Please design the bar that hangs a climbing robot's plastic deck between its two wheel rails; 20 a year.

The rails are 5 mm thick, with their middles at x = ±106.5 mm. Each has a notch in its top edge, 24.4 mm wide and 3 mm deep. An M3 thread in the notch floor lies 7 mm off the notch's centre line, towards the robot's middle. The bar's top must not stand above the rails.

The 5 mm deck lies against the underside. M3 × 8 screws come up through it at x = ±28 and ±85, on the notch's centre line, and there is no room for nuts on top. One of these places has a longer screw and also anchors the tether, which pulls away from the deck with about 15 N when the robot is upside down. It works outdoors in spray.

With no room for nuts, the bar itself must hold the threads, which calls for metal. It is laser-cut from 3 mm 6061-T6 sheet, which fills the notch depth, then drilled and tapped. An M3 × 8 screw through the deck has 3 mm left, six turns of thread.

The bar is 24 mm wide, with 0.4 mm of play in the notch, and 221 mm long, so it covers both rails. Its two 3.4 mm end holes sit 7 mm off centre to meet the rail threads.

Three 46 × 15 mm slots between the deck screws take out weight and leave two 4.5 mm strips. Even with 15 N at mid-span the moment is 15 × 213 / 4 = 800 N mm, or 59 MPa in those strips, far below the alloy's yield.

The part in FreeCAD (millimetres):

```python
"""Cross bar."""

import FreeCAD as App
import Part
from FreeCAD import Vector

SIDES = (-1, 1)
m3_clear = 3.4
rail_x = 104
rail_t = 5
bar_y, bar_w, bar_t, bar_l, bar_screw_y, deck_screw_x = 189, 24, 3, 221, 182, (-85, -28, 28, 85)
bar_slot_l = 46
bar_slot_w = 15


def slot(x, length, width, depth):
    r = width / 2
    a = length / 2 - r
    wire = Part.Wire([
        Part.LineSegment(Vector(x - a, -r, 0), Vector(x + a, -r, 0)).toShape(),
        Part.Arc(Vector(x + a, -r, 0), Vector(x + a + r, 0, 0), Vector(x + a, r, 0)).toShape(),
        Part.LineSegment(Vector(x + a, r, 0), Vector(x - a, r, 0)).toShape(),
        Part.Arc(Vector(x - a, r, 0), Vector(x - a - r, 0, 0), Vector(x - a, -r, 0)).toShape(),
    ])
    return Part.Face(wire).extrude(Vector(0, 0, depth))


def drill(shape, points, d, depth):
    return shape.cut([Part.makeCylinder(d / 2, depth, Vector(*p), Vector(0, 0, -1)) for p in points])


rail_middle = rail_x + rail_t / 2

bar = Part.makeBox(bar_l, bar_w, bar_t, Vector(-bar_l / 2, -bar_w / 2, 0))
bar = bar.makeFillet(1.5, [e for e in bar.Edges if e.BoundBox.ZLength > bar_t / 2])
bar = bar.cut([slot((a + b) / 2, bar_slot_l, bar_slot_w, bar_t) for a, b in zip(deck_screw_x, deck_screw_x[1:])])
bar = drill(bar, [(side * rail_middle, bar_y - bar_screw_y, bar_t) for side in SIDES], m3_clear, bar_t)
bar = drill(bar, [(x, 0, bar_t) for x in deck_screw_x], 3, bar_t)

result = bar
Part.show(result)
```
